Background: a scissor lift raises a toy figure. This link is part of the scissors and also carries the figure's support. The datum is the lower pivot; x runs along the link to its upper pivot, and y is positive toward the front of the box.

- Pivots: 3 mm rivets at x = 0, 30 and 60 mm, shared with 3 mm bars.
- Support: a glued tenon of 6 × 10 mm, centred at (−8.1, −7.6), its 6 mm side turned 38° from x toward +y. It passes through the link.
- Load: a poke at the middle of the figure brings about 0.65 N m of twist through that tenon.
- Motion: the link swings 45°. When it is folded, 18° from level, the rear wall is 19 mm behind the lower pivot. On the right side of the scissors, a parallel link, 14 mm wide with round ends, then lies above in the same layer, with its rear pivot 18.7 mm straight above the lower pivot.
- Surroundings: dry rooms.
- Quantity: 200 a year.

The support's tenon lies outside the line of pivots, so a plain strip cannot hold it. I keep a 14 mm wide strip with round ends for the scissors and add a tail at the lower end. Both are cut in one piece by laser from 3 mm plywood, so there is no joint between them.

The tail has a mortise of 6.1 × 10.1 mm, which gives the glue 0.1 mm, and about 3 mm of wood round it. The outer corners are rounded to 3 mm, and one edge is slanted. When folded, the tail reaches about 17.5 mm behind the lower pivot, inside the 19 mm to the rear wall, and clears the link above by about 1.7 mm.

Holes of 3.2 mm follow every 15 mm from 0 to 60 mm. The rivets use those at 0, 30 and 60 mm; the other two stay empty. The twist goes into the mortise through 3 mm of ply, so this glued joint should be load-tested.

The model, in CadQuery:

```python
"""Front bar. A scissor bar with a tail for the bridge, which is the figure's support."""

import cadquery as cq

PLY = 3  # set to the measured sheet for each batch: the mortise follows it
FIT = 0.1  # glue room of the tenon in its mortise
PLAY = 0.2  # room of a rivet in its hole
PIN = 3
BORE = PIN + PLAY
RIM = 3  # wood round a mortise
BAR_WIDE = 14
HOLE_PITCH = 15
HALF_BAR = 2 * HOLE_PITCH
BRIDGE_TURN, BRIDGE_OUT, BRIDGE_ASIDE = 218, 11, 1  # its place about the front bar's lower hole
BRIDGE_THICK = 2 * PLY  # glued face to face
BRIDGE_TENON = 10
BRIDGE = cq.Plane(
    cq.Location((0, 0, 0), (0, 0, 1), BRIDGE_TURN) * cq.Location((BRIDGE_OUT, BRIDGE_ASIDE, 0))
)

wide, high = BRIDGE_THICK / 2 + RIM, BRIDGE_TENON / 2 + RIM
tail = (  # the slanted edge leaves RIM at the mortise's corner
    cq.Sketch()
    .polygon([
        (-BRIDGE_OUT, -high),
        (wide, -high),
        (wide, high),
        (RIM / 2 - wide, high),
        (-BRIDGE_OUT, 0),
        (-BRIDGE_OUT, -high),
    ])
    .vertices(">X or >Y")
    .fillet(RIM)
)
mortise = cq.Workplane(BRIDGE).rect(BRIDGE_THICK + FIT, BRIDGE_TENON + FIT).extrude(PLY)
holes = (
    cq.Workplane("XY")
    .pushPoints([(x, 0) for x in range(0, 2 * HALF_BAR + 1, HOLE_PITCH)])
    .circle(BORE / 2)
    .extrude(PLY)
)

strip = (
    cq.Workplane("XY")
    .center(HALF_BAR, 0)
    .slot2D(2 * HALF_BAR + BAR_WIDE, BAR_WIDE)
    .extrude(PLY)
    .union(cq.Workplane(BRIDGE).placeSketch(tail).extrude(PLY))
    .cut(mortise)
    .cut(holes)
)

result = strip
```
